- First gear of a toy's wheel drive, carried by the motor shaft.
- Distances run from the motor's front face.
- Shaft: plain, 2.0 mm, ending at 6.0 mm. A 6.1 mm boss on the motor reaches to 1.6 mm.
- Mating gear: 36 teeth, module 0.5, 20 degrees, profile shift -0.35, from 2.8 to 5.3 mm, in nylon. Centre distance 11.25 mm; reduction 4:1.
- Another gear passes beyond 6.8 mm.
- 11,500 rpm unloaded, 2.5 mN m at stall.
- Greased, in a closed case, indoors.
- 200,000 a year, for a cheap toy.

A reduction of 4:1 from 36 teeth fixes the count at nine. So few teeth have thin roots. A profile shift of +0.35 suits the mating gear at the given centre distance and leaves 0.81 mm between bore and root, against 0.64 mm unshifted.

Acetal runs well on nylon and moulds cheaply. The tooth force at stall is only 2.5 / 2.25 = 1.1 N.

The shaft is plain, so the gear must grip by its bore: 1.97 mm, a press of 0.03. If relaxation leaves 5 MPa, the grip is 5 x 24 mm² x 0.15 x 1 mm = 18 mN m, far above stall. The bore is under steady tension, so the gate feeds it all round and leaves no weld line.

At 4.1 mm long, the pinion ends flush with the shaft, clears the motor's boss by 0.3 mm and overlaps the mating gear on both sides. A countersink leads the shaft in.

The part in CadQuery (millimetres):

```python
"""Pinion. z = 0 is its end toward the motor, 1.9 mm from the motor's front face (POD_IN), and z points away from the motor."""

import math
import cadquery as cq

POD_IN = 36.5
MOTOR_SHAFT_D = 2
MOTOR_SHAFT_L = 6
MODULE, SHIFT, BACKLASH = 0.5, 0.35, 0.1
PINION_TEETH = 9
PINION_X = 38.4
PINION_L, PINION_PRESS = POD_IN + MOTOR_SHAFT_L - PINION_X, 0.03  # on a plain shaft; a flat punch presses it until it meets the shaft's end
LEAD_IN = 0.2


def gear_outline(teeth, shift):
    """Involute teeth of 20 degrees, the first of them on +x."""
    pitch, angle = MODULE * teeth / 2, math.radians(20)
    base, tip, root = pitch * math.cos(angle), pitch + MODULE * (1 + shift), pitch - MODULE * (1.25 - shift)
    involute = lambda a: math.tan(a) - a
    half = lambda r: (MODULE * (math.pi / 2 + 2 * shift * math.tan(angle)) - BACKLASH / 2) / (2 * pitch) + involute(angle) - involute(math.acos(base / r))
    spot = lambda r, a: (r * math.cos(a), r * math.sin(a))
    middle, step = (base + tip) / 2, 2 * math.pi / teeth

    outline = cq.Workplane("XY").moveTo(*spot(root, -half(base)))
    for k in range(teeth):
        a = k * step
        if k > 0:
            outline = outline.lineTo(*spot(root, a - half(base)))
        outline = (
            outline
            .lineTo(*spot(base, a - half(base)))
            .threePointArc(spot(middle, a - half(middle)), spot(tip, a - half(tip)))
            .lineTo(*spot(tip, a + half(tip)))
            .threePointArc(spot(middle, a + half(middle)), spot(base, a + half(base)))
            .lineTo(*spot(root, a + half(base)))
        )
    return outline.close()


result = (
    gear_outline(PINION_TEETH, SHIFT)
    .extrude(PINION_L)
    .faces("<Z")
    .workplane(origin=(0, 0, 0))
    .cskHole(MOTOR_SHAFT_D - PINION_PRESS, MOTOR_SHAFT_D + 2 * LEAD_IN, 60)
)
```
